- The pelvis of a 2 kg walking robot: it joins two hip servos and carries the waist hinge.
- Datum: midway between the hip shafts, on the servos' upper faces; x sideways, y to the rear, z up, in mm.
- Hip servos: shafts at x = ±35.3; cases from |x| = 0.3 to 45.3, 24 wide. An 8 mm boss rises 2 on each shaft line. M2 threaded corners lie at z = -2.7, at (±3.3, ±9) and (±42.3, ±9). The rear outer corners hold another bracket, whose screw heads need clearance.
- Waist servo: axis along x at z = 18.5, tilting 15 degrees back and 8 forward. One side has an 18 mm horn, face at 18.5 from the middle, with screws on a 13 circle and a wedge key 0.9 high. The other has an 8 mm pivot bush.
- Loads: 0.7 N m sideways when on one leg, 1.2 N m at the waist.
- 2,000 a year.

One piece replaces a plate and two hinge brackets, so the waist axis can't shift against the hips. Glass-filled nylon is moulded for stiffness at low mass.

The web is 93.6 x 27 x 3 mm and lies 0.2 mm above the servo cases. Six hollow posts reach down to the threaded corners and take the load there. Each servo is held at points 39 mm apart, so 0.7 N m becomes 0.7 / 0.039 = 18 N. If the web alone took all of the moment across the two inner screw wells, the stress would be 6 x 700 / (17.6 x 9) = 27 MPa. Two 5 mm holes clear the other bracket's screws.

Two cheeks stand 37 mm apart. Each has a tapered groove for the horn's key, open at the top so the servo slides in, and the full screw pattern, so the servo fits either way round. Round recesses leave a 2 mm floor under the screw heads.

The part in FreeCAD (millimetres):

```python
"""Waist yoke. Its web joins the two hip yaw servos into the pelvis.

z = 0 is the web's underside, 0.2 above the brief's datum on the servos' upper faces.
"""

import math
import FreeCAD as App
import Part
from FreeCAD import Vector

LEG_X = 35.3
ANKLE_Z, CALF, THIGH = 35, 81, 82
KNEE_Z = ANKLE_Z + CALF
HIP_Z = KNEE_Z + THIGH
WAIST_Z = 279
SERVO_NEAR, SERVO_FAR, SERVO_SIDE, SERVO_FACE = -10, 35, 12, 14
LUG_IN = 3
LUG_SEAT = 11.3
LUG_NEAR, LUG_FAR, LUG_Y = SERVO_NEAR + LUG_IN, SERVO_FAR - LUG_IN, SERVO_SIDE - LUG_IN
IDLER_D = 8
HORN_FACE = 18.5
HORN_PCD = 13
HORN_HOLES = (0, 130, 230, 50, 310, 180)  # degrees; a cheek takes the first three screws or the last three
KEY_REACH, KEY_WIDE, KEY_HIGH, KEY_TAPER, KEY_ROOM = 8.5, 3, 0.9, 2, 0.1  # a wedge across the horn's face centres the yoke and drives it without play
BUSH_D = 8
BUSH_PLAY = 0.25
CLEAR = 2.3
POCKET_D = 4.6
POCKET_POST_D = 6.6
POST_FLOOR = 1.5
POST_DRAFT = 0.6
CHEEK = 3
CHEEK_FLOOR = 2
CHEEK_R = 10
CHEEK_DRAFT = 0.6
RIB = 1.2
WEB = 3
WEB_HALF = 12.5
HIP_YOKE_REACH = 30
HIP_SERVO_Z = HIP_Z + HIP_YOKE_REACH + HORN_FACE
WAIST_BASE_Z = HIP_SERVO_Z + SERVO_FACE + 0.2


def both(points):
    """The points and their twins on the other side."""
    return [(side * u, v) for u, v in points for side in (1, -1)]


def prism(points, way):
    """The closed polygon through the points, extruded by way."""
    return Part.Face(Part.makePolygon(points + points[:1])).extrude(way)


def pin(at, d, z0, z1, draft=0.0):
    """A round post or hole along z, d across at z0 and widening toward z1."""
    place, long = Vector(at[0], at[1], z0), z1 - z0
    if not draft:
        return Part.makeCylinder(d / 2, long, place)
    return Part.makeCone(d / 2, d / 2 + long * math.tan(math.radians(draft)), long, place)


def rod(start, way, d, long):
    return Part.makeCylinder(d / 2, long, Vector(*start), Vector(*way))


def pocket(at, tip, floor=POST_FLOOR, top=52):
    """The well for a screw's head in a post that ends at tip, and its hole."""
    return [pin(at, POCKET_D, tip + floor, top, POST_DRAFT), pin(at, CLEAR, tip - 0.5, tip + floor + 0.5)]


CHEEK_OUT = HORN_FACE + CHEEK
CHEEK_SEAT = HORN_FACE + CHEEK_FLOOR


def between_cheeks(x0, x1, web, reach):
    """The room in a yoke, drafted from the web up; it is x0 to x1 wide at the horn's lower screws."""
    narrow, wide = ((z - reach + HORN_PCD / 2) * math.tan(math.radians(CHEEK_DRAFT)) for z in (web, reach + 25))
    corners = [(x0 - narrow, web), (x1 + narrow, web), (x1 + wide, reach + 25), (x0 - wide, reach + 25)]
    return prism([Vector(x, -60, z) for x, z in corners], Vector(0, 120, 0))


def horn_spots():
    return [(HORN_PCD / 2 * math.cos(math.radians(a)), HORN_PCD / 2 * math.sin(math.radians(a))) for a in HORN_HOLES]


def horn_pattern(reach, middle=BUSH_D + BUSH_PLAY):
    holes = [rod((-CHEEK_OUT, 0, reach), (1, 0, 0), middle, 2 * CHEEK_OUT)]
    for y, z in horn_spots():
        holes.append(rod((-CHEEK_OUT, y, reach + z), (1, 0, 0), CLEAR, 2 * CHEEK_OUT))
    return holes


def key_wedge(start, end, v=0):
    """The outline of the horn's key, which widens toward +v."""
    half = lambda along: KEY_WIDE / 2 + along * math.tan(math.radians(KEY_TAPER))
    return [(half(start), v + start), (half(end), v + end), (-half(end), v + end), (-half(start), v + start)]


def key_way(side, inner, reach):
    """The groove in a cheek's inner face: its wide end leads the horn's key in, and the wedge stops it on the axis."""
    deep = inner + KEY_HIGH + KEY_ROOM
    corners = key_wedge(-KEY_REACH - KEY_ROOM, CHEEK_R + 2, reach)
    wedge = prism([Vector(side * (inner - 1), y, z) for y, z in corners], Vector(side * (CHEEK + 1), 0, 0))
    return wedge.common(between_cheeks(-deep, deep, 0, reach))


def yoke_room(web, reach):
    return between_cheeks(-HORN_FACE, HORN_FACE, web, reach).fuse([key_way(side, HORN_FACE, reach) for side in (1, -1)])


def straight_cheek(reach, x):
    """The cheek's face at x: two sides rise from the web, tangent to the round top."""
    angle = math.acos(CHEEK_R / math.hypot(WEB_HALF, reach)) - math.atan2(reach, WEB_HALF)
    y, z = CHEEK_R * math.cos(angle), reach + CHEEK_R * math.sin(angle)
    foot, shoulder = Vector(x, WEB_HALF, 0), Vector(x, y, z)
    far_foot, far_shoulder = Vector(x, -WEB_HALF, 0), Vector(x, -y, z)
    return Part.Face(Part.Wire([
        Part.LineSegment(foot, shoulder).toShape(),
        Part.Arc(shoulder, Vector(x, 0, reach + CHEEK_R), far_shoulder).toShape(),
        Part.LineSegment(far_shoulder, far_foot).toShape(),
        Part.LineSegment(far_foot, foot).toShape(),
    ]))


WAIST_REACH = WAIST_Z - WAIST_BASE_Z
WAIST_LUGS = both([(LEG_X - LUG_FAR, -LUG_Y), (LEG_X - LUG_FAR, LUG_Y), (LEG_X - LUG_NEAR, -LUG_Y)])
LUG_DROP = SERVO_FACE + 0.2 - LUG_SEAT

cheeks = [(CHEEK_OUT + 0.3, 1), (CHEEK_OUT - 0.1, WAIST_REACH + 12), (0.1 - CHEEK_OUT, WAIST_REACH + 12), (-CHEEK_OUT - 0.3, 1)]
bracket = straight_cheek(WAIST_REACH, -30).extrude(Vector(60, 0, 0))
bracket = bracket.common(prism([Vector(x, -20, z) for x, z in cheeks], Vector(0, 40, 0)))
bracket = bracket.cut(yoke_room(WEB, WAIST_REACH))

web_long = 2 * (LEG_X - SERVO_NEAR) + 3
web = Part.makeBox(web_long, 27, WEB, Vector(-web_long / 2, -13.5, 0))
web = web.makeFillet(4, [e for e in web.Edges if e.BoundBox.ZLength > WEB / 2])
posts = [pin(at, POCKET_POST_D + 0.3, -LUG_DROP, 1) for at in WAIST_LUGS]
bracket = bracket.fuse([web] + posts).removeSplitter()

holes = [hole for at in WAIST_LUGS for hole in pocket(at, -LUG_DROP, top=5)]
holes += [pin(at, IDLER_D + 0.6, 0, WEB) for at in both([(LEG_X, 0)])]
holes += [pin(at, 5, 0, WEB) for at in both([(LEG_X - LUG_NEAR, LUG_Y)])]
bracket = bracket.cut(holes)
bracket = bracket.cut(horn_pattern(WAIST_REACH))
bracket = bracket.cut([rod((side * CHEEK_SEAT, 0, WAIST_REACH), (side, 0, 0), 2 * (CHEEK_R - RIB), 4) for side in (1, -1)])

result = bracket.removeSplitter()
Part.show(result)
```
